The film reel of a packer hangs in front of the machine on a frame with an upright at each side of the cabinet. Design the upright; left and right should be the same.

Heights are from the lower fixing bolt:
- It stands against the cabinet's side, level with its front edge. From 80 mm up, the top cover's skirt stands 1.2 mm proud of that side; a 1.2 mm shim at the lower bolt makes up the step. Two M8 bolts run crosswise at 0 and 101 mm, each in a steel sleeve 12 mm across.
- At 544 mm a guide rod runs across to the other upright, held by an M6 screw through a sleeve 10 mm across.
- An arm of 30 × 30 mm tube is welded to its front at 544 mm, and a 2 mm cap closes the top flush with the arm.
- The reel weighs up to 150 N. It hangs 188 mm ahead of the upright's middle and off centre, so one side takes 90 N.
- The top may bend forward by 1 mm at most.
- Wiped down daily; 1000 a year.

The reel bends the upright forward with 90 N × 188 mm = 17 N m. I take 304 square tube of 30 × 2 mm, the same width as the arm, so the weld at the top is a plain corner joint. The stress is 17,000 / 1870, about 9 N/mm². Over the 443 mm above the upper bolt, the top bends 0.3 mm.

The bolts would crush a bare tube, so the holes are 12.2 mm and go right through for the sleeves. They lie in the side walls, near the neutral axis, and hardly weaken the tube. The rod's holes are 10.2 mm, countersunk so that the sleeve's weld can be dressed flush. I drill no spare holes: an open one would let in dirt and water that no cloth can reach. So would the sawn lower end, so a second 2 mm cap like the top's is welded under it, and the post ends 20 mm below the lower bolt.

The tube is sawn to 575 mm: 18 mm below the lower bolt, and 2 mm short of the arm's top for the cap. All holes are drilled in one jig, and the piece fits either side.

CAD program (FreeCAD, mm):

```python
"""Film post. Its sawn lower end is on z = 0, 18 mm below the lower bolt; the heights in the constants are from the ground under the packer."""

import FreeCAD as App
import Part
from FreeCAD import Vector

UP = Vector(0, 0, 1)
RIGHT = Vector(1, 0, 0)
WALL = 2
TUBE = 30
POST_Z = 828
POST_BOLT_Z = (846, 947)
FILM_Z = 1390
SLEEVE_HOLE = 10.2


def at(x, y, z, way=UP):
    """A place on the surface, with way pointing out of the material."""
    return Vector(x, y, z), way


def drill(shape, places, d, depth):
    return shape.cut([Part.makeCylinder(d / 2, depth, point, -way) for point, way in places])


def lead_in(shape, places, d, lead):
    return shape.cut([Part.makeCone(d / 2 + lead, d / 2, lead, point, -way) for point, way in places])


def sleeve_holes(shape, places):
    """Through a square tube, countersunk at both ends for welds that are dressed flush."""
    mouths = places + behind(places, TUBE)
    shape = drill(shape, mouths, SLEEVE_HOLE, WALL)
    return lead_in(shape, mouths, SLEEVE_HOLE, 1)


def rounded_bar(w, h, length, radius):
    """An upright bar, centred on the z axis, with rounded corners."""
    bar = Part.makeBox(w, h, length, Vector(-w / 2, -h / 2, 0))
    corners = [e for e in bar.Edges if e.BoundBox.ZLength > length / 2]
    return bar.makeFillet(radius, corners)


def box_tube(length, w=TUBE, h=TUBE):
    outside = rounded_bar(w, h, length, WALL + 1)
    inside = rounded_bar(w - 2 * WALL, h - 2 * WALL, length, 1)
    return outside.cut(inside)


def behind(places, depth):
    """The far ends of holes, facing the other way."""
    return [(point - way * depth, -way) for point, way in places]


part = box_tube(FILM_Z + TUBE / 2 - WALL - POST_Z)  # a 2 mm cap is welded onto each end
part = drill(part, [at(TUBE / 2, 0, z - POST_Z, RIGHT) for z in POST_BOLT_Z], 12.2, TUBE)
part = sleeve_holes(part, [at(TUBE / 2, 0, FILM_Z - POST_Z, RIGHT)])

result = part
Part.show(result)
```
